A service socket on a robot's rear panel sits in a printed collar and needs a removable closure, 40 a year.
- Datum: a ledge inside the collar, on the socket's axis; x across, y up, z outward.
- Above the ledge the recess is 10 mm deep and shield-shaped, with corners at (±21, 14), (±21, −6.3) and (0, −23.5) mm.
- The ledge is 1.5 mm wide, and the socket ends level with it.
- In both upright walls a groove, 1 mm deep, runs from y = −3 to 7 and from z = 0 to 3.2.
- It goes in and comes out by hand, with gloves on, at about 10 N, and must not fall out while driving.
- Wiped with disinfectant.

The grooves invite a snap fit, so the closure is a hollow plug with two spring arms. It follows the shield with 0.3 mm of play, rests on the ledge and stands 3 mm proud of the collar.

Slits 1 mm wide free an arm, 8 mm wide and 10 mm long, in each side of the 1.2 mm wall. Each arm has a bead that reaches 0.5 mm into the collar's wall, with 30° faces both ways so that it leaves as it enters. Bending the arm by 0.5 mm at 8.1 mm strains it by 1.5 × 1.2 × 0.5/8.1² = 1.4%, which PA12 stands repeatedly. Both arms together ask roughly 10 N.

A tab of 16 × 3 mm, 9 mm high, gives gloved fingers a hold. The top is 2 mm thick. Powder printing makes arms, beads and slits in one piece without a tool or supports.

CAD program (OpenSCAD, mm):

```openscad
/* Socket cap. Plugs the bezel's collar, over the service socket. Two arms snap in, by beads with 30 degree faces; a tab pulls it out.
The collar's ledge lies at z = 16. */

$fn = 96;
eps = 0.01;

SIDES = [-1, 1];  // left, right

SHIELD = [[-33, 26], [-33, -12], [0, -39], [33, -12], [33, 26]];
COLLAR_WALL = 12;
COLLAR_H = 26;
MOUTH_X = 33 - COLLAR_WALL;
PLUG_Z = 16;
PLUG_T = 13;
PLUG_WALL = 1.2;
PLUG_PLAY = 0.3;
SNAP_Y = [-2, 6];
SNAP_BEAD = 0.5;
PULL_TAB = [16, 3, 9];  // 10 N put the cap in or pull it out

x = MOUTH_X - PLUG_PLAY;
top = PLUG_Z + PLUG_T;
reach = PLUG_PLAY + SNAP_BEAD;
ramp = reach / tan(30);
foot = PLUG_Z + 0.3;
bead = [
    [x - eps, foot],
    [x, foot],
    [x + reach, foot + ramp],
    [x + reach, foot + ramp + 0.5],
    [x, foot + 2 * ramp + 0.5],
    [x - eps, foot + 2 * ramp + 0.5]
];

// The shield's outline, so much further in.
module inset(by) {
    offset(delta = -by) polygon(SHIELD);
}

// A box between two values on each axis.
module block(xs, ys, zs) {
    translate([xs[0], ys[0], zs[0]])
        cube([xs[1] - xs[0], ys[1] - ys[0], zs[1] - zs[0]]);
}

module rectangle(w, h, r) {
    offset(r = r) square([w - 2 * r, h - 2 * r], center = true);
}

module plug() {
    difference() {
        translate([0, 0, PLUG_Z])
            linear_extrude(PLUG_T) inset(COLLAR_WALL + PLUG_PLAY);
        translate([0, 0, PLUG_Z - eps])
            linear_extrude(PLUG_T - 2 + eps) inset(COLLAR_WALL + PLUG_PLAY + PLUG_WALL);
        // Slots on both sides of the arms.
        for (ys = [[SNAP_Y[0] - 1, SNAP_Y[0]], [SNAP_Y[1], SNAP_Y[1] + 1]])
            block([-x - eps, x + eps], ys, [PLUG_Z - eps, COLLAR_H]);
    }
}

module snap_bead() {
    translate([0, SNAP_Y[1], 0])
        rotate([90, 0, 0])
            linear_extrude(SNAP_Y[1] - SNAP_Y[0]) polygon(bead);
}

module pull_tab() {
    translate([0, 0, top - eps])
        linear_extrude(PULL_TAB[2] + eps) rectangle(PULL_TAB[0], PULL_TAB[1], 1);
}

union() {
    plug();
    for (s = SIDES)
        mirror([s < 0 ? 1 : 0, 0, 0]) snap_bead();
    pull_tab();
}
```
